Layers of this part make the 92 mm long magnetic body of a two-phase stepper motor with 1.8° steps; 3.66 million are needed a year. From the axis outward, it faces a 50 mm rotor of 50 teeth across 0.08 mm. Eight coils, 45° apart, lie from 28.3 to 35.9 mm radius and 4.8 to 8.8 mm either side of their centrelines, on 0.25 mm film. A nozzle winds two 0.76 mm wires at once from the bore. Between coils, insulator plugs 3.9 mm wide reach 38.3 mm radius. M4 tie screws pass at (38.5, 25) mm and every 90° on. The outside must fit an 86 mm square and let 10 mm screw heads pass on a 69.6 mm square. Drag with the power off must stay low. The layers must hold together before the screws go in.

Changing flux calls for thin insulated steel, so each layer is 0.5 mm M400-50A, blanked in a progressive die. The bore is 50.16 mm, as honed in the finished stack.

Eight necks 9 mm wide carry six teeth each. Since 45° is 6.25 rotor pitches, neighbouring poles stand one step apart. The teeth are 6.9° apart, against 7.2° on the rotor; over six teeth that spreads their drag across one step, so most of it cancels, for a little torque.

Slots reach 37.5 mm radius and leave at least 5 mm of yoke to the 85 mm square, more than half a neck. A 2.7 mm mouth admits the nozzle, and a 4 mm notch in each slot's floor keys the plugs. Corners cut back to 29 mm from the centrelines clear the machine's screws. Four pegs, 2 mm across and 0.25 mm high, press into the next sheet's pits.

The model, in CadQuery:

```python
"""Stator sheet."""

import math
import cadquery as cq

FRAME = 85
RECESS = 29  # from the middle to the wall of a corner recess
RECESS_R = 7
LOBE_R = 4
TIE_OUT, TIE_ALONG = FRAME / 2 - LOBE_R, RECESS - LOBE_R  # a tie screw stands in the middle of its lobe
TIE_HOLE_D = 4.5
EDGE_BREAK = 0.3
SHEET_T = 0.5
POLES = 8
POLE_TEETH = 6
POLE_W = 9
SHOE_BACK = 28  # from the axis to the back of a pole shoe
SLOT_R = 37.5  # to the slot's floor
SLOT_CORNER_R = 1.5
KEY_NOTCH_W, KEY_NOTCH_R = 4, 38.4  # in each slot's floor, for the insulators' plugs
ROTOR_TEETH = 50
TOOTH_PITCH = 360 / ROTOR_TEETH
STEP = TOOTH_PITCH / 4
STATOR_PITCH = TOOTH_PITCH - STEP / POLE_TEETH  # spreads the detent of a pole's teeth over one step, so that most of it cancels
ROTOR_D = 50  # ground on the shaft's centres once the glue has set
AIR_GAP = 0.08
BORE_D = ROTOR_D + 2 * AIR_GAP  # honed through the varnished stack
GULLET_W, GULLET_FLOOR = 1.9, 1.3  # between two teeth, at their tips and at their roots
GULLET_DEPTH = 1.3
SLOT_MOUTH = 2.7  # lets the winding nozzle in
DIMPLE_D = 2  # half-sheared pegs interlock the sheets
DIMPLE_H = SHEET_T / 2
DIMPLE_GRIP = 0.02  # a peg is so much wider than its pit
STATOR_DIMPLE_R = 39
TIE_HOLES = [(TIE_OUT, TIE_ALONG), (-TIE_ALONG, TIE_OUT), (-TIE_OUT, -TIE_ALONG), (TIE_ALONG, -TIE_OUT)]
POLE_ANGLES = [k * 360 / POLES for k in range(POLES)]
HALF_POLE = 180 / POLES


def body_outline():
    """The square with recessed corners that the stack and both caps share."""
    inner = RECESS + 1
    return (
        cq.Workplane("XY")
        .rect(FRAME, 2 * RECESS)
        .extrude(SHEET_T)
        .union(cq.Workplane("XY").rect(2 * RECESS, FRAME).extrude(SHEET_T))
        .edges("|Z and (>X or <X or >Y or <Y)")
        .fillet(LOBE_R)
        .edges("|Z")
        .edges(cq.selectors.BoxSelector((-inner, -inner, -1), (inner, inner, 1)))
        .fillet(RECESS_R)
    )


def slots():
    """The eight winding slots between the poles."""
    apex = SHOE_BACK / math.cos(math.radians(HALF_POLE))
    shoes = cq.Workplane("XY").transformed(rotate=(0, 0, HALF_POLE)).polygon(POLES, 2 * apex).extrude(SHEET_T)
    slot = cq.Workplane("XY").circle(SLOT_R).extrude(SHEET_T).cut(shoes)
    pole_pair = cq.Workplane("XY").rect(FRAME, POLE_W).extrude(SHEET_T)
    for a in POLE_ANGLES[: POLES // 2]:
        slot = slot.cut(pole_pair.rotate((0, 0, 0), (0, 0, 1), a))
    return (
        slot.edges("|Z")
        .filter(lambda e: abs(math.hypot(e.Center().x, e.Center().y) - apex) > 0.01)
        .fillet(SLOT_CORNER_R)
    )


def slot_mouths():
    return cq.Workplane("XY").polarArray(SHOE_BACK, HALF_POLE, 360, POLES).rect(10, SLOT_MOUTH).extrude(SHEET_T)


def stator_slots():
    """The slots in the iron, each with its mouth and the notch in its floor."""
    notches = (
        cq.Workplane("XY")
        .polarArray(SLOT_R, HALF_POLE, 360, POLES)
        .rect(2 * (KEY_NOTCH_R - SLOT_R), KEY_NOTCH_W)
        .extrude(SHEET_T)
        .edges("|Z")
        .fillet(EDGE_BREAK)
    )
    return slots().union(slot_mouths()).union(notches)


STATOR_GULLETS = [pole + (k - POLE_TEETH / 2) * STATOR_PITCH for pole in POLE_ANGLES for k in range(1, POLE_TEETH)]
STATOR_DIMPLES = [(STATOR_DIMPLE_R * math.cos(math.radians(a)), STATOR_DIMPLE_R * math.sin(math.radians(a))) for a in POLE_ANGLES[1::2]]


def gullet(radius, way, over=GULLET_DEPTH / 2):
    """Corners of the gap between two teeth, on the x axis, from over beyond their tips. It is sunk outward from the bore (way 1) or inward from the rotor's rim (way -1)."""
    root, past, mouth = radius + way * GULLET_DEPTH, radius - way * over, GULLET_W + (GULLET_W - GULLET_FLOOR) * over / GULLET_DEPTH
    return [(past, -way * mouth / 2), (root, -way * GULLET_FLOOR / 2), (root, way * GULLET_FLOOR / 2), (past, way * mouth / 2)]


def stator_blank():
    blank = (
        body_outline()
        .cut(cq.Workplane("XY").circle(BORE_D / 2).extrude(SHEET_T))
        .cut(stator_slots())
    )
    gap = cq.Workplane("XY").polyline(gullet(BORE_D / 2, 1)).close().extrude(SHEET_T)
    for a in STATOR_GULLETS:
        blank = blank.cut(gap.rotate((0, 0, 0), (0, 0, 1), a))
    return blank.cut(cq.Workplane("XY").pushPoints(TIE_HOLES).circle(TIE_HOLE_D / 2).extrude(SHEET_T))


pits = cq.Workplane("XY").pushPoints(STATOR_DIMPLES).circle(DIMPLE_D / 2).extrude(DIMPLE_H)
pegs = (
    cq.Workplane("XY")
    .workplane(offset=SHEET_T)
    .pushPoints(STATOR_DIMPLES)
    .circle((DIMPLE_D + DIMPLE_GRIP) / 2)
    .extrude(DIMPLE_H)
)

result = stator_blank().cut(pits).union(pegs)
```
